- Lines the hinge on which a dredging robot's head is raised and lowered. Two hinges per robot, 80 bushes a year.
- Sits in a welded stainless steel boss, 29 mm long, reamed to 25 mm.
- Turns on a fixed stainless bolt of 19.92 mm diameter.
- Steel lugs stand either side of the boss, 30 mm apart.
- Load: up to 7 kN across the axis. Motion: a slow swing of 24°, about 6° a second.
- Under water, among grit; greased at assembly.
- The two hinges are 312 mm apart on one welded frame and must share one axis.

Stainless on stainless would gall in a slow, loaded hinge, so the lining is phosphor bronze, which also stands the water. The pressure is modest: 7000 / (20 × 29) = 12 MPa.

The bush is a plain turned sleeve, 29 mm long to match its boss, so neither end stands out to rub on the lugs. Outside it measures 25.07 mm, a press fit in the 25 mm boss that needs no screw or collar. Its edges have 0.5 mm chamfers, which help it start straight.

Pressing closes the bore a little, and the two bosses are never perfectly aligned. I leave stock in the bore and ream both bushes in one pass, to 20 mm, when they sit in the frame. That gives 0.08 mm of clearance on the bolt for grease.

CAD program (CadQuery, mm):

```python
"""Pivot bush."""

import cadquery as cq

BUSH_D = 25
PIN_D = 20
EYE_W = 29


def make_pivot_bush(stock=0):
    """stock: in the bore; both bushes are pressed in, then reamed in line, and greased."""
    return (
        cq.Workplane("XY")
        .circle((BUSH_D + 0.07) / 2)
        .circle((PIN_D - stock) / 2)
        .extrude(EYE_W)
        .faces("<Z or >Z")
        .edges()
        .chamfer(0.5 + stock / 2)
    )


result = make_pivot_bush()
```
